In a lathe steady rest, a heavy steel slide must run with no more than 0.005 mm of play in height. This part fills the wedge-shaped space between slide and frame, one above and one below, and takes up wear.

Measured from the slide's rear end when it is drawn back:
- The slide's face is flat and nitrided. The frame's seat lies 20 mm from it at the rear and closes in at 1:50.
- The space is 50 mm wide and at least 460 mm long.
- The slide travels 285 mm. Its rear end starts at 0, so only what lies beyond 285 mm is always covered.
- A wall 30 mm behind has an 11 mm hole for an M10 pull screw and an M10 push screw, both 10 mm from the slide's face and 12 mm either side of the middle.
- Pulsed oil arrives at the seat's edge, 370 mm along.
- Adjustment: at least 0.15 mm.
- Load: guiding forces only; the thrust runs along the slide.
- 20 a year.

The part rubs on nitrided steel and must wear before it, so I choose CuSn12 bronze. It is sawn from cast bar and squared; the taper is milled in tilted jaws and the face scraped to the slide.

It is 450 mm long and 49.9 mm wide, and tapers from 20 to 11 mm. At 1:50, pushing it in by 8 mm takes up 0.16 mm. An M10 thread in the thick end takes the pull screw, and the push screw bears beside it, so the two lock the setting.

Oil must still arrive after adjustment. The groove across the back is therefore 16 mm wide, which covers 8 mm of movement either way. A 4 mm hole leads through to a groove in the sliding face, 1 mm deep. That groove stops short of both edges, so the oil stays under the slide. At 370 mm along, it is covered by the slide throughout the travel.

The model, in OpenSCAD:

```openscad
// Rear gib.

$fn = 96;

GROOVE_W = 8;
GROOVE_DEEP = 2;
GIB_TAPER = 1 / 50;
GIB_SET = 8;
REAR_GIB = [450, 20, 49.9];
REAR_GIB_OIL = 370;
GIB_GROOVE = 2.5;

GIB_ANGLE = atan(GIB_TAPER);

REAR_PULL = [0, 10, 12];  // push and pull screws set and lock each gib
THREAD = 10;
PITCH = 1.5;
THREAD_LENGTH = 26;

eps = 0.01;

// A tapped hole from the origin along +x, with its core drilled deeper.
module tapped(thread, pitch, length) {
    rotate([0, 90, 0])
        translate([0, 0, -1]) {
            cylinder(d = thread - pitch, h = length + 4 * pitch + 1);
            cylinder(d = thread, h = length + 1);
        }
}

module slot(center_to_center, width) {
    hull()
        for (side = [-1, 1])
            translate([0, side * center_to_center / 2])
                circle(d = width);
}

// Oil runs across its back, and through to a blind groove in its face
module gib(length, thick, width, oil_x) {
    difference() {
        linear_extrude(height = width, center = true)
            polygon([[0, 0], [length, 0], [length, thick - length * GIB_TAPER], [0, thick]]);

        translate([0, thick, 0])
            rotate([0, 0, -GIB_ANGLE])
                translate([oil_x, 0, 0])
                    cube([2 * GIB_SET, 2 * GIB_GROOVE, width + 2 * eps], center = true);

        translate([oil_x, -eps, 0])
            rotate([-90, 0, 0])
                linear_extrude(height = GROOVE_DEEP / 2 + eps)
                    slot(width - 3 * GROOVE_W, GROOVE_W);

        translate([oil_x, -1, 0])
            rotate([-90, 0, 0])
                cylinder(d = GROOVE_W / 2, h = thick + 1);
    }
}

difference() {
    gib(REAR_GIB[0], REAR_GIB[1], REAR_GIB[2], REAR_GIB_OIL);
    translate(REAR_PULL)
        tapped(THREAD, PITCH, THREAD_LENGTH);
}
```
